In a powder printer, a driven roller levels each fresh layer. The powder is fine and the binder is water-based, so the surface must stay clean and must not rust. It turns at 250 rpm.

Measure along the axis from the inner face of the front bearing, rearward. The rear bearing's inner face is at 36. Both bearings lie outside these faces: bore 3, width 3, inner ring 4.3 across. The wall round the front one ends at -4.5. Behind the rear bearing a nylon pulley with a 2.96 mm bore fills 39 to 47. Its belt pulls with 6 N at 44.

The axis runs 6 mm above the levelled surface. Powder falls on a strip from 6 to 32. The nearest fixed part is 7.3 mm from the axis. A felt strip wipes the top. 100 a year.

An axis 6 mm above the surface makes the barrel 12 mm in diameter, and it clears the nearest part by more than 1 mm. I make it 35 mm long, from 0.5 to 35.5, so it covers the powder strip with room at both ends.

Any runout prints straight into the layer. Both journals and the barrel are therefore turned in one chucking, from stainless 303, which cuts cleanly and stands the damp. The barrel is then polished so that powder doesn't cling.

Collars of 4.2 mm, half a millimetre long, touch only the bearings' inner rings and keep the barrel off the outer ones. The journals are 2.99 mm, to slip into the bearings and press into the pulley. The front one is 3.5 mm long, the rear one 11 mm, to carry the pulley. The belt bends the rear journal by 6 x 6.5 = 39 N mm, or 15 MPa.

The model, in CadQuery:

```python
"""Roller. z points rearward along the axis; z = 0 lies 19 behind the front bearing's inner face."""

import cadquery as cq

DOSER_Y = (-19, 17)
DRUM_PIN_L = 20
DRUM_PIN_Y = 8
F683 = (3, 7, 3, 8.1, 0.8)
ROLLER_D = 12
ROLLER_COLLAR = (4.2, 0.5)
ROLLER_Y = (DOSER_Y[0] + ROLLER_COLLAR[1], DOSER_Y[1] - ROLLER_COLLAR[1])
ROLLER_JOURNAL, ROLLER_ENDS = F683[0] - 0.01, (DOSER_Y[0] - F683[2] - 0.5, DRUM_PIN_Y + DRUM_PIN_L)

(front, rear), (start, end) = ROLLER_Y, ROLLER_ENDS
(collar, collar_l), journal = ROLLER_COLLAR, ROLLER_JOURNAL

roller = (
    cq.Workplane("XY", origin=(0, 0, start))
    .circle(journal / 2)
    .extrude(end - start)
    .faces("<Z or >Z")
    .chamfer(0.3)
    .union(cq.Workplane("XY", origin=(0, 0, front - collar_l)).circle(collar / 2).extrude(rear - front + 2 * collar_l))
    .union(cq.Workplane("XY", origin=(0, 0, front)).circle(ROLLER_D / 2).extrude(rear - front))
)

result = roller
```
